- Two flat plates hang on a pair of parallel arm bars by two pins, 200 mm apart. This part lines the plates' holes at the upper pin.
- The column and the head already set the bars' spacing, so this pin must settle where the upper bar puts it.
- Plate: 10 mm thick with a 30 mm hole. Its inner face is 80 mm from the arm's middle plane.
- Pin: 25 mm. An end washer outside each plate clamps the stack, and must bear on the plate.
- Bar: its bearing's face is 78 mm from the middle plane. The inner ring is 33.6 mm across there; the outer ring must not be touched.
- The bar is slid in sideways between the plates.
- Load: about 0.5 kN across the pin, shared by two.
- 100 a year.

Three links on two bars would fight over a few hundredths of a millimetre. The bore is therefore 25.5, half a millimetre over the pin. The pin finds its place, and the end screws then clamp it there. Friction in the clamped stack holds the 0.5 kN.

A 2 mm flange fills the gap between plate and bearing. Its land is 32 across, so it presses on the inner ring alone. From there it widens as a cone to 38, which clears the outer ring and leads the bar in between the plates.

The body is 30.03 for a press fit in the 30 hole. The bush is 9.8 long overall, so it ends 2.2 short of the plate's outer face and the washer bears on the plate. It is turned from C45 tube, because the land takes the full clamping force, and blackened so that no coating alters the fit.

The model, in FreeCAD:

```python
"""Link bush. z = 0 is the land that bears on the bearing's inner ring, 78 mm from the arm's middle plane; z points outward, through the plate."""

import FreeCAD as App
import Part
from FreeCAD import Vector

EDGE = 0.5  # lead-in on turned edges
SEAT_FIT = 0.03
SIDE_T = 8
PIVOT_HOLE = 30
LAND_D, CONE_D, CONE_T = 32, 38, 2
BUSH_L = CONE_T + SIDE_T - 0.2
PIN_D = 25
LINK_BUSH_BORE = PIN_D + 0.5


def half_section(points):
    points = [Vector(r, 0, z) for r, z in points]
    return Part.Face(Part.makePolygon(points + points[:1]))


BUSH_R = (PIVOT_HOLE + SEAT_FIT) / 2
BUSH_FLANK = [(LAND_D / 2, 0), (CONE_D / 2, CONE_T - 0.4), (CONE_D / 2, CONE_T), (BUSH_R, CONE_T), (BUSH_R, BUSH_L - EDGE), (BUSH_R - EDGE, BUSH_L)]
bore = LINK_BUSH_BORE
bore_flank = [(bore / 2 + EDGE, BUSH_L), (bore / 2, BUSH_L - EDGE), (bore / 2, EDGE), (bore / 2 + EDGE, 0)]

result = half_section(BUSH_FLANK + bore_flank).revolve(Vector(0, 0, 0), Vector(0, 0, 1), 360)
Part.show(result)
```
